Six of these carry the 295 g electronics core of a thrown ball inside its hard shell. Each points from the core at the shell, along a radius of the ball.

Measured from the ball's centre along that radius, the core offers a flat face at 73.5 mm. It is 15 mm wide and 3 mm thick, with a 7 mm hole that has a 0.5 mm chamfer outside and 5 mm of free depth behind. The shell's inner wall lies at 87.5 mm. Ribs on it, 6.5 mm high, leave a seat 20.4 mm wide.

A 1 m fall onto concrete gives the core 2.9 J. It may move 6.5 mm toward the shell before something hard touches, and in some landings it slides sideways to this part instead. The core must not rattle at rest. The part should be see-through and go in without tools or glue. We need 60,000 a year.

Stopping 2.9 J in 3 mm takes 970 N on average, so I want something that folds progressively and springs back. Clear TPU of 95 Shore A does that, and it moulds quickly at 60,000 a year.

The shape is a hollow cone, 15 mm across at the core and 20 mm at the shell. Its wall thins from about 2.2 mm to 1.5 mm at the foot, so the cup folds under a direct hit. The 6 mm base is solid except for a narrow pit, which keeps the cone from rolling over when the core moves sideways. The foot follows the shell's curve and is 0.5 mm too long, so it stays pressed on the wall.

An 8.4 mm button snaps through the 7 mm hole. The 3.4 mm pit runs down into it, so it can shrink on the way. The folding force is an estimate until we drop-test it.

CAD program (CadQuery, mm):

```python
"""Cushion. The shoulder lies on z = 0, the button behind the mount's wall, and the foot toward +z."""

import math
import cadquery as cq

BALL_R = 90
WALL = 2.5
ROOM_R = BALL_R - WALL
MOUNT_WALL = 3
MOUNT_SINK = 0.5
MOUNT_R = 73.5
CUSHION_SQUEEZE = 0.5
SHOULDER_D, FOOT_D, FOOT_RIM, CUSHION_WALL, CUSHION_BASE = 15, 20, 3, 1.5, 6
STEM_D, BUTTON_D, BUTTON_LENGTH, PIT_D = 7, 8.4, 3.5, 3.4


def leg(hypotenuse, other):
    return math.sqrt(hypotenuse**2 - other**2)


def ring(*corners):
    """The body of revolution about z of an outline of (radius, z) corners."""
    return cq.Workplane("XZ").polyline(corners).close().revolve(360, (0, 0, 0), (0, 1, 0))


def foot_level(radius):
    """The height of a cushion's free foot at that radius, over its shoulder."""
    return leg(ROOM_R + CUSHION_SQUEEZE, radius) - MOUNT_R


def cushion_hollow():
    """A cup that folds in a landing, and a pit that lets the button shrink on its way through the mount."""
    bore, floor, pit = FOOT_D / 2 - CUSHION_WALL, SHOULDER_D / 2 - CUSHION_WALL, PIT_D / 2
    top, deep = foot_level(bore), -MOUNT_WALL - BUTTON_LENGTH / 2
    return ring((0, deep), (pit - 0.2, deep), (pit, CUSHION_BASE), (floor, CUSHION_BASE), (floor + 0.8, CUSHION_BASE + 0.8), (bore - 0.1, top - FOOT_RIM), (bore, top), (bore, top + 1), (0, top + 1))


stem, button, foot, bore = STEM_D / 2, BUTTON_D / 2, FOOT_D / 2, FOOT_D / 2 - CUSHION_WALL
tip = -MOUNT_WALL - BUTTON_LENGTH
part = ring((0, tip), (stem - 1, tip), (button, -MOUNT_WALL - 1.2), (button, -MOUNT_WALL), (stem, -MOUNT_WALL), (stem, -MOUNT_SINK), (stem + MOUNT_SINK, 0), (SHOULDER_D / 2, 0),
            (foot, foot_level(foot) - FOOT_RIM), (foot, foot_level(foot)), (bore, foot_level(bore)), (0, foot_level(bore)))

result = part.cut(cushion_hollow())
```
